A drone's motors are screwed to nylon seats, and nylon creeps under a tight screw. This piece carries the clamping force past it. The seat plate is 4 mm thick, with the motor's flat metal base on its upper face. Two M3 screws per motor come from below, 8 mm either side of the motor's axis, through 4.7 mm holes, and are tightened to 1 N m, which makes about 1,700 N. On the axis is a 9 mm hole that has to stay clear. The nylon itself must also stay firmly held, even if a print comes out slightly thin. Each drone has eight such places, or 800 a year, used outdoors.

The screw should pull metal on metal, so this is a flanged tube in 6061, turned, drilled and parted off in one chucking. It is 4.5 mm outside, for 0.2 mm of play in its hole, and 3.2 mm inside for the M3 screw. That leaves 7.9 mm² of wall, and 5.2 mm² at the chamfered end. The nylon under the flange, 17 mm² at some 45 MPa, takes about 750 N of the 1,700 N. The end then sees about 185 MPa at first. As the nylon creeps, it sheds part of its 750 N, but not all, since the flange keeps it squeezed by 0.25 mm. Of what it sheds, the tube takes up about half, and the screw, which is about as stiff, slackens by the rest. Even if all 750 N went, the end would bear some 1,325 N, or about 255 MPa, only just under the alloy's yield of some 275 MPa.

Under the flange it is 3.75 mm long, 0.25 mm less than the plate. The flange therefore squeezes the nylon first, and then the tube meets the motor and takes the rest. That margin also covers a thin print. The flange is 6.6 mm across and 1.2 mm thick, and ends 0.2 mm short of the central hole. The far end is chamfered 0.2 mm to find its way in.

The model, in build123d:

```python
"""Motor sleeve."""

import functools
from build123d import *

ADD = Mode.ADD
SEAT_PLATE = 4
SLEEVE_D, SLEEVE_BORE, SLEEVE_FLANGE_D, SLEEVE_FLANGE = 4.5, 3.2, 6.6, 1.2
SLEEVE_SHORT = 0.25  # each screw draws its sleeve's flange so far into the nylon before the sleeve meets the motor
MOTOR_SLEEVE_L = SEAT_PLATE - SLEEVE_SHORT


def outline(points, radius=0, plane=Plane.XY):
    with BuildSketch(plane) as sketch:
        with BuildLine():
            Polyline(*points, close=True)
        make_face()
        if radius:
            fillet(sketch.vertices(), radius)
    return sketch.sketch


def turned(profile, mode=ADD):
    """A profile of radii and heights, revolved about z."""
    revolve(outline(profile, plane=Plane.XZ), Axis.Z, mode=mode)


def sleeve_profile(length):
    r, flange = SLEEVE_D / 2, SLEEVE_FLANGE_D / 2
    return [(flange, -SLEEVE_FLANGE), (flange, 0), (r, 0), (r, length - 0.2), (r - 0.2, length)]


def sleeve(length):
    """It takes a motor screw's clamping force past the plastic"""
    with BuildPart() as part:
        turned([(SLEEVE_BORE / 2, -SLEEVE_FLANGE), *sleeve_profile(length), (SLEEVE_BORE / 2, length)])
    return part.part


@functools.cache
def make_motor_sleeve():
    return sleeve(MOTOR_SLEEVE_L)


result = make_motor_sleeve()
```
